This lower body of a palm-sized quadcopter, 100,000 a year, carries all its other parts; positions are in mm from the ground midway between the rotors, x left, y aft, z up. Four motors with 14.8 bells stand at (±51.5, ±36.5) on seats at z 14.2, each held by three M1.4 screws on a 6.6 circle, lifting 0.6 N, turning a 62 propeller at up to 347 rev/s and sending three 0.9 leads to the middle, while an upper shell closes the ducts, at z 26.3 on their outer walls and z 23.3 on their inner ones, with four screws at radius 35.6 round each rotor and six at (±21.3, ±58) and (±39, 0). It also takes a circuit board at (±12, -24) and (±12, 46), a belly cover under z 20 at (±19.2, -20.5) and (±19.2, 52.5), a camera's 5 mm trunnions at y -62, z 32.7, a 17 x 8.2 servo at y -45 and a 14 x 4 battery plug at y -18.2. In the front left duct, counted from x toward y, the shell's screws stand at 0°, 48°, 242° and 312°, and three 3 mm wide hooks of a propeller guard reach down through the shell to z 24.9 at 24°, 275° and 343°; their backs stand at radius 36.95 at z 26.3 and 36.65 at the tip, and need room to spring 0.55 outward. The other ducts mirror this one.

Lift is only 0.6 N a motor, so stiffness governs: a motor that rocks in step with its rotor would shake the sensors. ABS, injection moulded, makes the ducts' lower walls, the struts and the seats in one piece.

Each motor stands in a 16.6 mm cup on two struts and one open channel, 120° apart. The struts are 1.6 x 2.2 mm to leave the air free. They deepen by 1.5 mm at the cup and 0.9 mm at the duct, for an estimated 390 Hz against the rotor's 347, still to be tested.

The channel is 2.9 mm wide inside, so three 0.9 mm leads lie side by side. Two fingers keep them down and leave a 1.0 mm gap to press them through. Openings in the channel's floor under the fingers let the mould form them without a slide.

Two tongues carry the lower halves of the 5.2 mm trunnion seats, so the camera drops in from above. The servo has a rimmed pocket, and the battery plug a pocket under the floor.

CAD program (build123d, mm):

```python
"""Frame."""

import math
from functools import cache
from build123d import *

MOTOR_X, MOTOR_Y = 51.5, 36.5
WALL, DRAFT = 1.1, 1.0
KEEL_Z = 20
THROAT_Z = 23.3
SEAM_Z = 26.3
FLOOR_Z = KEEL_Z + WALL
THROAT_R, DUCT_R, LIP = 32.5, 38.4, 1.0
SKIRT = [(34.3, KEEL_Z), (37.8, 22.7), (DUCT_R, SEAM_Z)]  # r, z of the duct's outer wall
SKIRT_INSIDE = [(34.7, 21.6), (37.0, 23.5), (DUCT_R - LIP, SEAM_Z + 0.1)]
WEB_X, WEB_FRONT, TAIL_Y, BRIDGE_X = 27, -62.5, 61.5, 68
ROOF_X = 20
CHEEK_X = 17.9
CHEEK_BEVEL = 1.12
CHIN = [(-73.9, 28), (-73.8, 25), (-73, 22.4), (-70.6, 20.7), (-67, 19.9), (-63.5, 19.6)]
TOE_Z = 22.3
SLOT_X = 11.3
SLOT_Y = -51
SLOT_R = 3
SLOT_DRAFT = 0.7
CUP_D, CUP_Z, CUP_TOP, PAD_Z = 16.6, 12, 16.7, 14.2
STRUTS, CHANNEL = (0, 240), 120
STRUT_W, STRUT_H, STRUT_Z = 1.6, 2.2, 14.3  # STRUT_Z: line of the underside, at the cup
WAIST_R, CUP_HAUNCH, DUCT_HAUNCH = 22.5, 1.5, 0.9  # a strut deepens toward both ends: the motor rocks at 390 Hz, above its top speed of 347 turns a second
CHANNEL_W, CHANNEL_H, CHANNEL_WALL, OUTLET_W, OUTLET_R = 4.8, 3.0, 0.95, 6.6, 11.2
KEEPERS, KEEPER_GAP = ((14, 1), (29.5, -1)), 1.0  # radius and side of each finger, and the gap that a lead is pressed through
PILOT_D, CLEAR_D, HEAD_ROOM, BOSS_D, SEAT_Z, BOSS_Z = 1.1, 1.6, 3.0, 2.9, 22.4, 23.1
DUCT_SCREWS, DUCT_SCREW_R = (0, 48, 242, 312), 35.6
BODY_SCREWS, SPIGOT_TOP = [(21.3, -58), (21.3, 58), (39, 0)], 24.4  # their bosses locate the shell in the frame
BELLY_SCREWS = [(19.2, -20.5), (19.2, 52.5)]
HOOKS = (24, 275, 343)
HOOK_W = 3
HOOK_ROOM = [(36.9, 24.2), (37.35, 24.8), (37.6, SEAM_Z + 0.1)]  # r, z of the recess in the skirt that a hook springs into
BASE_PCD = 6.6
BASE_ANGLE = CHANNEL + 60
TILT_Y, TILT_Z = -62, 32.7
TRUNNION_D = 5
PLAY = 0.2
MODULE = 0.5
GEAR_TEETH = 34
SERVO_Y = TILT_Y + MODULE * GEAR_TEETH
SERVO_X0 = -7.5
SERVO_X1 = 9.5
SERVO_T = 8.2
FIT = 0.1
SERVO_RIM_Z = 25.7  # top of the servo's pocket, clear under its gear case
MAIN_Z = 25.6
MAIN_HOLES = [(12, -24), (12, 46)]
GROMMET_D = 4.6
GROMMET_LIP = 0.85
BELLY_X = 16.9
PLUG_X, PLUG_FRONT, PLUG_BACK, PLUG_TOP, POCKET_Z = 7, -20.2, -16.2, 15.4, 11
PACK_FRONT = -15


def lean(height, draft=DRAFT):
    return height * math.tan(math.radians(draft))


def polar(r, angle, x=0, y=0):
    return x + r * math.cos(math.radians(angle)), y + r * math.sin(math.radians(angle))


def grown(points, by):
    """An open polygon, moved to the left of its way."""
    ways = [(Vector(b) - Vector(a)).normalized() for a, b in zip(points, points[1:])]
    mitres = [(a + b) * (by / (1 + a.dot(b))) for a, b in zip(ways[:1] + ways, ways + ways[-1:])]
    return [(p[0] - m.Y, p[1] + m.X) for p, m in zip(points, mitres)]


def curve(points):
    """A smooth curve inside its control polygon."""
    degree = min(3, len(points) - 1)
    spans = len(points) - degree
    return Edge.make_bspline(points, [0] * degree + list(range(spans + 1)) + [spans] * degree, degree)


def lines(*points):
    return [Edge.make_line(a, b) for a, b in zip(points, points[1:])]


def closed(edge, *corners):
    """The edge, closed by straight lines from its end through the corners."""
    return Wire([edge, *lines(edge @ 1, *corners, edge @ 0)])


def outline(points, r=0):
    """A flat polygon with round corners."""
    face = Face(Wire.make_polygon(points))
    return face.fillet_2d(r, face.vertices()) if r else face


def block(x0, x1, y0, y1, z0, z1, r=0, draft=DRAFT):
    """A block with these sizes at z0, that narrows toward z1."""
    ends = [outline([(x0 + e, y0 + e, z), (x1 - e, y0 + e, z), (x1 - e, y1 - e, z), (x0 + e, y1 - e, z)], r and r - e)
            for z, e in ((z0, 0), (z1, lean(abs(z1 - z0), draft)))]
    return Solid.make_loft([f.outer_wire() for f in ends], ruled=True) if draft else Solid.extrude(ends[0], (0, 0, z1 - z0))


def centred(w, y, l, z0, z1, r=0, draft=0):
    """A block on the aircraft's middle line."""
    return block(-w / 2, w / 2, y - l / 2, y + l / 2, z0, z1, r, draft)


def turned(profile, x=0, y=0):
    """A solid of revolution about an upright axis, from (r, z) points or a wire in the XZ plane."""
    wire = profile if isinstance(profile, Wire) else Wire.make_polygon([(r, 0, z) for r, z in profile])
    return Pos(x, y, 0) * Solid.revolve(Face(wire), 360, Axis.Z)


def post(x, y, z0, z1, d, draft=DRAFT):
    """A pin or hole of diameter d at z1, that widens toward z0."""
    return turned([(0, z0), (d / 2 + lean(abs(z1 - z0), draft), z0), (d / 2, z1), (0, z1)], x, y)


def pilot(x, y, z0, z1):
    """The hole for a tapping screw, with a lead-in at z0 and a blunt point at z1."""
    way, r = math.copysign(1, z1 - z0), PILOT_D / 2
    return turned([(0, z0), (r + 0.15, z0), (r, z0 + 0.2 * way), (r, z1 - 0.3 * way), (r - 0.25, z1), (0, z1)], x, y)


def along(points, y0, y1, r=0):
    """An (x, z) outline, drawn out along y."""
    return Solid.extrude(outline([(x, y0, z) for x, z in points], r), (0, y1 - y0, 0))


def rod_x(y, z, x0, x1, d):
    return Solid.make_cylinder(d / 2, x1 - x0, Plane((x0, y, z), z_dir=(1, 0, 0)))


def spun(shape, angle):
    return shape.rotate(Axis.Z, angle)


def both(*shapes):
    """Features of the left side, and those of the right."""
    return [s for shape in shapes for s in (shape, shape.mirror(Plane.YZ))]


def pairs(points):
    return [(side * x, y) for x, y in points for side in (1, -1)]


def each_duct(*shapes):
    """Features built about the front left rotor's axis, in all four ducts."""
    front = [Pos(MOTOR_X, -MOTOR_Y, 0) * s for s in shapes]
    return both(*front, *(s.mirror(Plane.XZ) for s in front))


SHELL_SCREWS = pairs([(x, end * y) for x, y in (polar(DUCT_SCREW_R, a, MOTOR_X, -MOTOR_Y) for a in DUCT_SCREWS) for end in (1, -1)] + BODY_SCREWS)


def slot(wall, z1, past=1.0):
    """The gap between the cheeks; it widens from the seam toward z1."""
    grow = wall - lean(past, SLOT_DRAFT)
    return block(-SLOT_X - grow, SLOT_X + grow, -90, SLOT_Y + grow, SEAM_Z - math.copysign(past, z1 - SEAM_Z), z1, SLOT_R + grow, -SLOT_DRAFT)


def toes():
    """Ahead of the webs the upper shell's cheeks reach down to TOE_Z."""
    return block(-ROOF_X, ROOF_X, -80, WEB_FRONT - 0.05, SEAM_Z, TOE_Z)


def strut_z(r):
    """Height of a strut's underside."""
    return STRUT_Z + (KEEL_Z - STRUT_Z) * (r - CUP_D / 2) / (THROAT_R - CUP_D / 2)


def strut(r0, r1, low, high, width, angle):
    return spun(along([(r0, strut_z(r0) + low), (r1, strut_z(r1) + low), (r1, strut_z(r1) + high), (r0, strut_z(r0) + high)], -width / 2, width / 2), angle)


def skirt(profile):
    return turned(closed(curve([(r, 0, z) for r, z in profile]), (0, 0, profile[-1][1]), (0, 0, profile[0][1])))


@cache
def tub(wall=0.0):
    """The frame's middle, its bridges and the chin under the cheeks."""
    top, low = SEAM_Z + (0.1 if wall else 0), KEEL_Z + wall
    sections = []
    for side, inward in ((-1, 0), (-1, 8), (1, 8), (1, 0)):
        line = [(CHIN[0][0] + 3.4 - inward * CHEEK_BEVEL + 0.4 * wall + lean(SEAM_Z - z, 4), z) for z in (28, 18)]
        x = [side * (CHEEK_X - wall - inward - lean(SEAM_Z - z, 4)) for z in (28, 18)]
        sections.append(Wire.make_polygon([(x[0], *line[0]), (x[1], *line[1]), (x[1], -55, 18), (x[0], -55, 28)]))
    keel = [(-ROOF_X, y, z) for y, z in grown(CHIN, wall)]
    chin = Solid.make_loft(sections, ruled=True) & Solid.extrude(Face(closed(curve(keel), (-ROOF_X, -50, keel[-1][2]), (-ROOF_X, -50, 28))), (2 * ROOF_X, 0, 0))
    middle = block(-WEB_X, WEB_X, WEB_FRONT + wall, TAIL_Y - wall, top, low, draft=3)
    x1, x0 = BRIDGE_X - 1.4 * wall, BRIDGE_X - 7 - wall
    wings = along([(-x1, top), (-x0, low), (x0, low), (x1, top)], -MOTOR_Y / 2, MOTOR_Y / 2)
    return (chin & centred(60, -65, 30, low, top)) + middle + wings


@cache
def make_frame():
    with BuildPart() as frame:
        add([tub(), *each_duct(skirt(SKIRT))])
        pod = [(0, SEAT_Z - 0.5), (1.2, SEAT_Z - 0.5), (2.3, THROAT_Z - 0.3), (2.4, SEAM_Z - 0.6), (0, SEAM_Z - 0.6)]
        add(each_duct(*(turned(pod, *polar(DUCT_SCREW_R, a)) for a in DUCT_SCREWS)))
        room = tub(WALL) + each_duct(skirt(SKIRT_INSIDE))
        add(room - slot(WALL, 15) - each_duct(post(0, 0, 19, THROAT_Z, 2 * (THROAT_R + LIP))), mode=Mode.SUBTRACT)
        add(each_duct(post(0, 0, THROAT_Z + 0.1, 18, 2 * THROAT_R - 0.08, 0.6)), mode=Mode.SUBTRACT)
        add([slot(0, 15), toes()], mode=Mode.SUBTRACT)
        # Seats of the shell's screws
        add(each_duct(*(spun(along([(THROAT_R + 0.5, 21), (34.6, 21), (36.6, THROAT_Z), (THROAT_R + 0.5, THROAT_Z)], -2.4, 2.4), a) for a in DUCT_SCREWS)))
        add([post(x, y, KEEL_Z + 0.5, SPIGOT_TOP, HEAD_ROOM + 2) for x, y in pairs(BODY_SCREWS)])
        add([post(x, y, SPIGOT_TOP + 0.1, SPIGOT_TOP - 0.35, BOSS_D + 0.2, 45) for x, y in pairs(BODY_SCREWS)], mode=Mode.SUBTRACT)
        add(each_duct(*(spun(hook_recess(), a) for a in HOOKS)), mode=Mode.SUBTRACT)
        with Locations(*SHELL_SCREWS):
            add([post(0, 0, 19, SEAT_Z, HEAD_ROOM), post(0, 0, SEAT_Z, THROAT_Z, CLEAR_D, 0), post(0, 0, SEAM_Z + 1, BOSS_Z, BOSS_D + 0.2)], mode=Mode.SUBTRACT)
        add(each_duct(motor_mount()))
        half = CHANNEL_W / 2 - CHANNEL_WALL
        add(each_duct(strut(OUTLET_R - 1.5, THROAT_R + 0.4, WALL, 6, 2 * half, CHANNEL) - keepers(),
                      spun(block(THROAT_R, THROAT_R + 3, -half, half, FLOOR_Z + 0.1, THROAT_Z + 1, draft=0), CHANNEL)), mode=Mode.SUBTRACT)
        # Tongues with the lower halves of the trunnions' seats
        add(both(block(SLOT_X + 0.07, SLOT_X + 1.3, TILT_Y - 4.05, TILT_Y + 4.05, FLOOR_Z - 0.2, TILT_Z - 0.05, draft=0.6)))
        add(rod_x(TILT_Y, TILT_Z, -15, 15, TRUNNION_D + PLAY), mode=Mode.SUBTRACT)
        # Servo pocket, board posts, belly bosses, and ways for cables and air
        x0, x1, y0, y1 = SERVO_X0 - FIT, SERVO_X1 + FIT, SERVO_Y - SERVO_T / 2 - FIT, SERVO_Y + SERVO_T / 2 + FIT
        add(block(x0 - 1.2, x1 + 1.2, SLOT_Y + 0.6, y1 + 1.2, KEEL_Z + 0.5, SERVO_RIM_Z))
        add(block(x0, x1, y0, y1, FLOOR_Z, SEAM_Z, draft=-0.6), mode=Mode.SUBTRACT)
        add([post(x, y, KEEL_Z + 0.5, MAIN_Z - GROMMET_LIP, GROMMET_D - 1) for x, y in pairs(MAIN_HOLES)])
        add([pilot(x, y, MAIN_Z - GROMMET_LIP, KEEL_Z + 0.9) for x, y in pairs(MAIN_HOLES)], mode=Mode.SUBTRACT)
        add([post(x, y, KEEL_Z + 0.5, 24.4, BOSS_D + 0.2) for x, y in pairs(BELLY_SCREWS)])
        add([pilot(x, y, KEEL_Z, 23.5) for x, y in pairs(BELLY_SCREWS)], mode=Mode.SUBTRACT)
        add(both(block(BELLY_X - WALL - 1.15, BELLY_X - WALL - 0.15, -42, -24, KEEL_Z + 0.5, KEEL_Z - 1.5, draft=0)))
        add([centred(2 * PLUG_X + 2, -32, 12.5, 19, 22, 1.5), *(centred(16, y, 5, 19, 22, 2) for y in (-8, 2, 12, 22, 32))], mode=Mode.SUBTRACT)
        add(plug_pocket())
    return frame.part


def hook_recess():
    (r0, z0), (r1, z1) = HOOK_ROOM[0], HOOK_ROOM[-1]
    return along([*HOOK_ROOM, (r0 - 0.5, z1), (r0 - 0.5, z0)], -HOOK_W / 2 - 0.5, HOOK_W / 2 + 0.5)


def plug_pocket():
    """Two cheeks under the floor take the ends of the battery plug, and the belly keeps it in"""
    x, y0, y1, seat = PLUG_X + FIT, PLUG_FRONT - FIT, PLUG_BACK + FIT, PLUG_TOP + 2 * FIT
    with BuildPart() as pocket:
        add(block(-x - 1.15, x + 1.15, y0 - 1.15, PACK_FRONT - 0.05, KEEL_Z + 0.5, POCKET_Z, draft=0.6))
        add([block(-x, x, y0, y1, seat, POCKET_Z - 1, draft=-0.6), block(0.8 - x, x - 0.8, y0 + 0.05, y1 - 0.05, KEEL_Z, seat, draft=-0.5),
             block(-x, x, y0, y1, POCKET_Z + 0.7, POCKET_Z - 0.1, draft=-30), block(2 - x, x - 2, y0 - 2, y1 + 2, KEEL_Z, POCKET_Z - 1, draft=-0.6)], mode=Mode.SUBTRACT)
    return pocket.part


def at_keepers(length, low, high, past, short=0.0):
    """A block at each keeper, from past inside one wall of the channel to short of the gap by the other wall."""
    half = CHANNEL_W / 2 - CHANNEL_WALL
    width, middle = 2 * half - KEEPER_GAP + past - short, (KEEPER_GAP + past + short) / 2
    return [Pos(*polar(side * middle, CHANNEL + 90)) * strut(r - length / 2, r + length / 2, low, high, width, CHANNEL) for r, side in KEEPERS]


def keepers():
    """Fingers from alternate walls, that keep the leads down."""
    return at_keepers(1.4, CHANNEL_H - 0.9, CHANNEL_H + 1, 0.5)


@cache
def motor_mount():
    """A motor's cup on its two struts and its cable channel."""
    r = CUP_D / 2
    with BuildPart() as mount:
        add(turned([(0, CUP_Z), (r - 0.9, CUP_Z), (r - 0.2, CUP_Z + 0.7), (r, STRUT_Z + 0.5), (r - 0.05, CUP_TOP), (0, CUP_TOP)]))
        side = [(r - 0.8, -CUP_HAUNCH), (WAIST_R, 0), (THROAT_R + 0.5, 0), (THROAT_R + 0.5, STRUT_H + DUCT_HAUNCH), (WAIST_R, STRUT_H), (r - 0.8, STRUT_H)]
        add([spun(along([(x, strut_z(x) + z) for x, z in side], -STRUT_W / 2, STRUT_W / 2), a) for a in STRUTS])
        add([strut(r - 1, THROAT_R + 0.5, 0, CHANNEL_H, CHANNEL_W, CHANNEL), strut(r - 1.3, OUTLET_R, 0, CHANNEL_H, OUTLET_W, CHANNEL)])
        add(strut(r - 2, OUTLET_R - CHANNEL_WALL, WALL, 6, OUTLET_W - 2 * CHANNEL_WALL, CHANNEL), mode=Mode.SUBTRACT)
        add(post(0, 0, CUP_TOP + 1, PAD_Z, CUP_D - 2.1), mode=Mode.SUBTRACT)
        add(at_keepers(1.8, -1, WALL + 0.2, 0, -0.15), mode=Mode.SUBTRACT)
        with PolarLocations(BASE_PCD / 2, 3, BASE_ANGLE):
            add([post(0, 0, CUP_Z, PAD_Z - WALL, 2.9, 0), post(0, 0, CUP_Z, PAD_Z, CLEAR_D, 0)], mode=Mode.SUBTRACT)
    return mount.part


result = make_frame()
```
